At the top of a drip mast a small load cell weighs a saline bag, and it needs a cover against splashes and fingers that never touches it, since any contact would falsify the reading. From the bag hook's axis at the cell's underside, x forward and z up, the fixed mount is 26 mm wide and runs from x = −53 to 14 and from z = −10 to −2, with an M3 thread, 6 mm deep, in its front face at z = −6; the cell is 12.7 mm wide and high, and the hook's end stands up to z = 16.5. Behind x = −21 the mount reaches down to z = −26; a set screw in its rear at z = −19 must stay within reach of a key, staff wipe the head with alcohol, and 100 covers are needed a year.

A small hood, open below, does the job: water runs off it, and the hook hangs free. It is printed in PA12 and painted, since 100 a year do not pay for a mould.

It locates on the fixed mount, not on the cell, with 0.3 mm of play at the sides and rear. Inside it is 26.6 mm wide, so about 7 mm stay free on each side of the cell. The ceiling is at z = 18, which is 1.5 mm over the hook's end.

Walls and top are 2 mm thick; the rounding leaves 1.1 to 1.2 mm along the upper edge at the sides and rear, which can still be printed. The front is 4 mm, because a countersunk M3 screw goes through it and its head would leave almost nothing of a 2 mm wall. An M3 × 8 then reaches 4 mm into the mount. The lower edge ends at z = −11, just below the mount's shelf, so the set screw at −19 can be reached with the cover on. Rounded edges suit the cloth.

The model, in CadQuery:

```python
"""Head cover."""

import cadquery as cq

CLEAR = {3: 3.4, 4: 4.5, 5: 5.5, 6: 6.6, 8: 9}
SUNK_HEAD = 2.24  # ISO 10642, times d
CELL_GAP = 2
MOUNT_X = (-53, 14)
MOUNT_HALF = 13
MOUNT_SHELF = -10
HEAD_COVER_TOP = 20


def block(x, y, z, radius):
    """A box between two x, two y and two z, its upright edges rounded."""
    return (
        cq.Workplane("XY", origin=(x[0], y[0], z[0]))
        .box(x[1] - x[0], y[1] - y[0], z[1] - z[0], centered=False)
        .edges("|Z")
        .fillet(radius)
    )


def span(size, middle=0):
    return middle - size / 2, middle + size / 2


cover = (
    block((MOUNT_X[0] - 2.3, MOUNT_X[1] + 4), span(2 * MOUNT_HALF + 4.6), (MOUNT_SHELF - 1, HEAD_COVER_TOP), 6.3)
    .faces(">Z")
    .edges()
    .fillet(4)
    .cut(block((MOUNT_X[0] - 0.3, MOUNT_X[1]), span(2 * MOUNT_HALF + 0.6), (MOUNT_SHELF - 1, HEAD_COVER_TOP - 2), 4))
    .faces(">X")
    .workplane(origin=(MOUNT_X[1] + 4, 0, (MOUNT_SHELF - CELL_GAP) / 2))
    .cskHole(CLEAR[3], SUNK_HEAD * 3, 90, depth=5)
)

result = cover
```
